This is the upper half of a pneumatic gripper's body: cylinder and mounting block in one. Datum: centre of the joint face, z up, x along the wide face. 1,000 a year.

- Piston: 28 mm bore; O-ring 28.6 mm outside when free. Its top rises to z = 48.5; stroke 21.2 mm. It enters from below.
- Guide bush: 28.75 mm spigot with O-ring at z = −4.7; 31.3 mm collar, top at −6.25.
- Spring: 26.8 mm outside, in the bore between guide bush and piston.
- Jaw housing: 31.5 mm centring seat; M4 × 12 screws from above at (±23, ±13); 3 mm dowels at x = ±22, standing up 3.5 mm.
- Mounting end: four M4 on 40 × 18, 22 mm boss, 3 mm pin at (−17.5, 0), M3 air at (17.5, 0) to open and (−12, 13) to close.
- Side mounting: M4 through (−20, 44) and (20, 28), with 7 mm sleeves behind.
- M5 air ports on the right.
- 4 mm magnetic switches in the front at x = ±9.
- Sensor brackets: each on two M2.5 screws 5.7 mm apart, in the jaw housing's front at x = ±17, z = −3.15 and −8.85; a spare thread above each pair, to set the bracket one pitch higher.
- Label 24 × 9 mm.
- Air at 6.5 bar. Section at most 60 × 38 mm.

The seal needs a hard, smooth bore and the block needs many threads, so it is milled from 7075 bar, honed and hard anodised. The bore is blind, which keeps the mounting face free of a cover.

At 34 mm deep, 1.2 mm of wall remains between the bore and the round switch slots, and 0.8 mm where the bore is relieved. A 3.2 mm mouth keeps the 4 mm switches in.

The relief is 28.8 mm wide up to z = 22.3. The free seal passes the closing ports there without touching their edges, then enters the bore over a 30° ramp. A shallow pocket in the bore's floor lets opening air in over the raised piston.

A 31.45 mm register under the joint face centres the jaw housing and stops 0.1 mm above the bush's collar, so the joint faces close first.

The M4 screws go in sideways through corner pockets. These are 18 mm high, because screw and head measure 16 mm, and stand on a 4 mm flange.

The spare bracket threads are at z = −3.15 + 5.7 = 2.55, which leaves 0.6 mm of wall to the corner pockets. At z = 2.1 the wall would be 1 mm, but the threads would miss the raised bracket's upper hole by 0.45 mm, and its 2.7 mm holes don't make that up.

The part in CadQuery (millimetres):

```python
"""Cylinder housing."""

import math
import cadquery as cq

WIDTH, DEPTH = 54, 34
CYLINDER_H = 53.5
EDGE = 0.3
BURR = 0.15
PITCH = {2.5: 0.45, 3: 0.5, 4: 0.7, 5: 0.8, 7: 0.75}  # ISO 261: coarse threads, and M7 fine
M4_CLEAR = 4.5
HOUSING_SCREW_X, HOUSING_SCREW_Y = 23, 13
DOWEL_D = 3
DOWEL_X = 22
DOWEL_SLIP = DOWEL_D + 0.1
DOWEL_HOLE_H = 5
BORE_D, BORE_H = 28, 48.8
RELIEF_D, RELIEF_H = 28.8, 22.3  # wider than the free piston seal, which passes both closing ports here without touching
RAMP_ANGLE, BORE_LEAD = 30, 0.7  # from the relief into the bore, and at the mouth
RAMP_SLOPE = math.tan(math.radians(RAMP_ANGLE))
AIR_POCKET_D, AIR_POCKET_H, AIR_POCKET_X = 20, 0.7, 3.9  # lets air in over the closed piston
POCKET_W, POCKET_DEEP, POCKET_H, POCKET_R, POCKET_BLEND, FLANGE = 11, 8, 18, 3, 0.5, 4  # corner pockets for the screw heads
GROOVE_X, GROOVE_W, GROOVE_L = 9, 3.2, 38.6
C_SLOT_D, C_SLOT_IN, C_SLOT_L, DRILL_POINT = 4.2, 2.2, GROOVE_L - GROOVE_W / 2, 140  # C-slot for a 4 mm magnetic switch, behind the groove's mouth
CROSS_HOLES = [(-20, CYLINDER_H - 9.5), (20, CYLINDER_H - 25.5)]  # side mounting, x and z
CROSS_BORE_D, CROSS_BORE_H = 8, 4.4  # counterbore for ISO 4762 M4
SLEEVE_D, SLEEVE_H = 7, 2.5  # seats for centring sleeves in the back
LABEL_L = 24
LABEL_W = 9
LABEL_Z = 9.5
LABEL_PLAY, LABEL_RECESS = 0.2, 0.4
PORT_M, PORT_Z = 5, (CYLINDER_H - 5, 18)  # M5 air ports: open, close
PORT_THREAD, PORT_DRILLED, PASSAGE_D, PASSAGE_L = 5.5, 7, 2, 14
MOUNT_X, MOUNT_Y, MOUNT_THREAD, MOUNT_DRILLED = 20, 9, 7, 9  # end mounting, four M4
CENTRING_D, CENTRING_H = 22, 2
CLOCKING_X, CLOCKING_H = -17.5, 5  # H7 for an ISO 8734 pin in the mounting face
DIRECT_M, DIRECT_PORTS = 3, [(17.5, 0), (-12, 13)]  # M3 air ports in the mounting face: open, close
DIRECT_THREAD = 3.8
NOTCH_D, NOTCH_W, NOTCH_REACH, NOTCH_Z = 12, 1.2, 17.2, 20.8  # joins the long drilling to the relief
DIRECT_DRILLED = (5.5, CYLINDER_H - NOTCH_Z + NOTCH_W)
NOTCH_AT = cq.Vector(*DIRECT_PORTS[1]).normalized() * (NOTCH_REACH - NOTCH_D / 2) + cq.Vector(0, 0, NOTCH_Z)
SPARE_Z = 2.55  # spare bracket threads, one bracket pitch of 5.7 over the jaw housing's upper ones
COLLAR_SEAT_D, COLLAR_SEAT_H, COLLAR_H = 31.5, 7.7, 1.45  # takes the guide bush's collar and, over it, the cylinder housing's register
COLLAR_ROOM = 0.1  # under the register, so that the housings close on their joint faces; the spring keeps the collar seated
REGISTER_D, REGISTER_H = COLLAR_SEAT_D - 0.05, COLLAR_SEAT_H - COLLAR_H - COLLAR_ROOM
BRACKET_SCREW_X = 17
BRACKET_THREAD, BRACKET_DRILLED = 6.3, 7.8
FRONT = cq.Plane(origin=(0, -DEPTH / 2, 0), xDir=(1, 0, 0), normal=(0, -1, 0))
BACK = cq.Plane(origin=(0, DEPTH / 2, 0), xDir=(-1, 0, 0), normal=(0, 1, 0))
RIGHT = cq.Plane(origin=(WIDTH / 2, 0, 0), xDir=(0, 1, 0), normal=(1, 0, 0))
UNDER = cq.Plane(origin=(0, 0, 0), xDir=(1, 0, 0), normal=(0, 0, -1))
TOP = cq.Plane(origin=(0, 0, CYLINDER_H), xDir=(1, 0, 0), normal=(0, 0, 1))


def turned(at, profile):
    """A profile of radii and heights turned about the normal, at each of the points."""
    tool = cq.Workplane("XZ").polyline(profile).close().revolve(360, (0, 0, 0), (0, 1, 0)).val()
    return at.eachpoint(lambda loc: tool.moved(loc), True)


def sunk_hole(at, d, depth, edge=EDGE):
    """A hole with a chamfered mouth, at each of the points."""
    return turned(at, [(0, 0), (d / 2 + edge, 0), (d / 2, -edge), (d / 2, -depth), (0, -depth)])


def tapped_hole(at, size, thread, drilled):
    """A thread at its major diameter, and the core hole under it."""
    core = (size - PITCH[size]) / 2
    return turned(at, [(0, 0), (size / 2 + BURR, 0), (size / 2, -BURR), (size / 2, -thread),
                       (core, -thread), (core, -drilled), (0, -drilled)])


housing = (
    cq.Workplane("XY")
    .box(WIDTH, DEPTH, CYLINDER_H, centered=(True, True, False))
    .edges("|Y").chamfer(EDGE)
)

# corner pockets
pocket = (
    cq.Workplane("XZ", origin=(WIDTH / 2, -DEPTH / 2, FLANGE + POCKET_H / 2))
    .rect(2 * POCKET_W, POCKET_H)
    .extrude(-POCKET_DEEP)
    .edges("|Y").fillet(POCKET_R)
    .faces(">Y").edges().fillet(POCKET_BLEND)
)
for tool in (pocket, pocket.mirror("YZ")):
    housing = housing.cut(tool).cut(tool.mirror("XZ"))

# sensor grooves
grooves = (
    cq.Workplane(FRONT)
    .pushPoints([(-GROOVE_X, CYLINDER_H), (GROOVE_X, CYLINDER_H)])
    .slot2D(2 * GROOVE_L, GROOVE_W, 90)
    .extrude(-C_SLOT_IN)
)
housing = housing.cut(grooves)
housing = housing.faces("<Y or >Y").edges().chamfer(EDGE)

c_slot_tip = C_SLOT_D / 2 / math.tan(math.radians(DRILL_POINT / 2))
c_slots = turned(
    cq.Workplane("XY", origin=(0, C_SLOT_IN - DEPTH / 2, CYLINDER_H)).pushPoints([(-GROOVE_X, 0), (GROOVE_X, 0)]),
    [(0, 0), (C_SLOT_D / 2, 0), (C_SLOT_D / 2, -C_SLOT_L), (0, -C_SLOT_L - c_slot_tip)],
)
housing = housing.cut(c_slots)

# label recess
label = (
    cq.Workplane(FRONT)
    .center(0, LABEL_Z)
    .slot2D(LABEL_L + 2 * LABEL_PLAY, LABEL_W + 2 * LABEL_PLAY)
    .extrude(-LABEL_RECESS)
)
housing = housing.cut(label)

cross = cq.Workplane(FRONT).pushPoints(CROSS_HOLES)
sleeves = cq.Workplane(BACK).pushPoints([(-x, z) for x, z in CROSS_HOLES])
spares = cq.Workplane(FRONT).pushPoints([(-BRACKET_SCREW_X, SPARE_Z), (BRACKET_SCREW_X, SPARE_Z)])
housing = (
    housing
    .cut(sunk_hole(cross, CROSS_BORE_D, CROSS_BORE_H, BURR))
    .cut(cross.circle(M4_CLEAR / 2).extrude(-DEPTH))
    .cut(sunk_hole(sleeves, SLEEVE_D, SLEEVE_H))
    .cut(tapped_hole(spares, 2.5, BRACKET_THREAD, BRACKET_DRILLED))
)

# mounting face
top = cq.Workplane(TOP)
housing = (
    housing
    .cut(sunk_hole(top, CENTRING_D, CENTRING_H))
    .cut(tapped_hole(top.rarray(2 * MOUNT_X, 2 * MOUNT_Y, 2, 2), 4, MOUNT_THREAD, MOUNT_DRILLED))
    .cut(sunk_hole(top.pushPoints([(CLOCKING_X, 0)]), DOWEL_D, CLOCKING_H))
)
for port, drilled in zip(DIRECT_PORTS, DIRECT_DRILLED):
    housing = housing.cut(tapped_hole(top.pushPoints([port]), DIRECT_M, DIRECT_THREAD, drilled))

register = (
    cq.Workplane("XY")
    .circle(REGISTER_D / 2)
    .extrude(-REGISTER_H)
    .faces("<Z").edges().chamfer(EDGE)
)
housing = housing.union(register)

# mouth, relief, ramp and bore
bore = (
    cq.Workplane("XZ")
    .polyline([
        (0, -REGISTER_H),
        (RELIEF_D / 2 + BORE_LEAD * RAMP_SLOPE, -REGISTER_H),
        (RELIEF_D / 2, BORE_LEAD - REGISTER_H),
        (RELIEF_D / 2, RELIEF_H),
        (BORE_D / 2, RELIEF_H + (RELIEF_D - BORE_D) / 2 / RAMP_SLOPE),
        (BORE_D / 2, BORE_H),
        (0, BORE_H),
    ])
    .close()
    .revolve(360, (0, 0, 0), (0, 1, 0))
)
housing = housing.cut(bore)

# joint face
screws = cq.Workplane(UNDER).rarray(2 * HOUSING_SCREW_X, 2 * HOUSING_SCREW_Y, 2, 2)
dowels = cq.Workplane(UNDER).pushPoints([(-DOWEL_X, 0), (DOWEL_X, 0)])
housing = (
    housing
    .cut(sunk_hole(screws, M4_CLEAR, FLANGE))
    .cut(sunk_hole(dowels, DOWEL_SLIP, DOWEL_HOLE_H))
)

air_pocket = (
    cq.Workplane("XY", origin=(AIR_POCKET_X / 2, 0, BORE_H))
    .slot2D(AIR_POCKET_X + AIR_POCKET_D, AIR_POCKET_D)
    .extrude(AIR_POCKET_H)
)
notch = cq.Workplane("XY", origin=NOTCH_AT.toTuple()).cylinder(NOTCH_W, NOTCH_D / 2)
housing = housing.cut(air_pocket).cut(notch)

# air ports
ports = cq.Workplane(RIGHT).pushPoints([(0, z) for z in PORT_Z])
housing = (
    housing
    .cut(tapped_hole(ports, PORT_M, PORT_THREAD, PORT_DRILLED))
    .cut(ports.circle(PASSAGE_D / 2).extrude(-PASSAGE_L))
)

result = housing
```
